Under a servo's control board, soldered pins and wires come close to the floor of a metal cover. A layer on that floor must keep them from shorting if the cover is pressed in or a pin is left long.

- The floor is the datum, z = 0. It is a cross, 28.6 × 16.6 mm and 36.2 × 8.2 mm on one centre, with outer corners of R2.0 and inner ones of R1.2. At one end it runs on to the notch where the lead leaves.
- Lowest live or metal points above it: lead at 0.6 mm, screw heads at 0.6 mm, motor pins at 1.2 mm.
- 8.4 V at most; the board reaches 80 °C.
- It must stay in place under vibration and when the cover is taken off.
- 3,000 a year.

With only 0.6 mm below the lead, the layer has to be thin. PET film of 0.2 mm leaves 0.4 mm to the lead and insulates far beyond 8.4 V. It also bears 80 °C.

The outline follows the cross, 0.3 mm inside it: 28.0 × 16.0 and 35.6 × 7.6 mm. It can therefore be laid in by hand without riding up the pocket's corners. Its own corners are R1.7 outside and R1.5 inside, so they keep the same gap.

There are no holes, since nothing passes through the floor inside this outline. A plain contour suits a steel-rule die, which costs little for 3,000 pieces. The sheet is stuck down, so it comes away with the cover.

The part in FreeCAD (millimetres):

```python
"""Insulating sheet."""

import math

import FreeCAD as App
import Part
from FreeCAD import Vector

BOARD_WIDE = (29.0, 17.0)
BOARD_LONG = (36.6, 8.6)
BOARD_R = 2.2
BOARD_NOTCH_R = 1.0
BOARD_RIM = 0.2
SHEET_T = 0.2
SHEET_PLAY = 0.3


def board_outline(grow=0.0):
    """The control board's cross, made larger by grow all round; the cover's floor lies BOARD_RIM inside it."""
    wide_x, wide_y = (size / 2 + grow for size in BOARD_WIDE)
    long_x, long_y = (size / 2 + grow for size in BOARD_LONG)
    corner_r = BOARD_R + grow
    notch_r = BOARD_NOTCH_R - grow
    corners = [
        (long_x, -long_y, corner_r),
        (long_x, long_y, corner_r),
        (wide_x, long_y, notch_r),
        (wide_x, wide_y, corner_r),
        (-wide_x, wide_y, corner_r),
        (-wide_x, long_y, notch_r),
        (-long_x, long_y, corner_r),
        (-long_x, -long_y, corner_r),
        (-wide_x, -long_y, notch_r),
        (-wide_x, -wide_y, corner_r),
        (wide_x, -wide_y, corner_r),
        (wide_x, -long_y, notch_r),
    ]
    points = [Vector(x, y, 0) for x, y, r in corners]

    # start, middle and end of the arc at each right-angled corner
    arcs = []
    for i, p in enumerate(points):
        r = corners[i][2]
        back = (points[i - 1] - p).normalize()
        ahead = (points[(i + 1) % len(points)] - p).normalize()
        middle = p + (back + ahead) * (r * (1 - math.sqrt(0.5)))
        arcs.append((p + back * r, middle, p + ahead * r))

    edges = []
    for i, (start, middle, end) in enumerate(arcs):
        edges.append(Part.LineSegment(arcs[i - 1][2], start).toShape())
        edges.append(Part.Arc(start, middle, end).toShape())
    return Part.Face(Part.Wire(edges))


def sheet_outline():
    return board_outline(-BOARD_RIM - SHEET_PLAY)


sheet = sheet_outline().extrude(Vector(0, 0, SHEET_T))

result = sheet
Part.show(result)
```
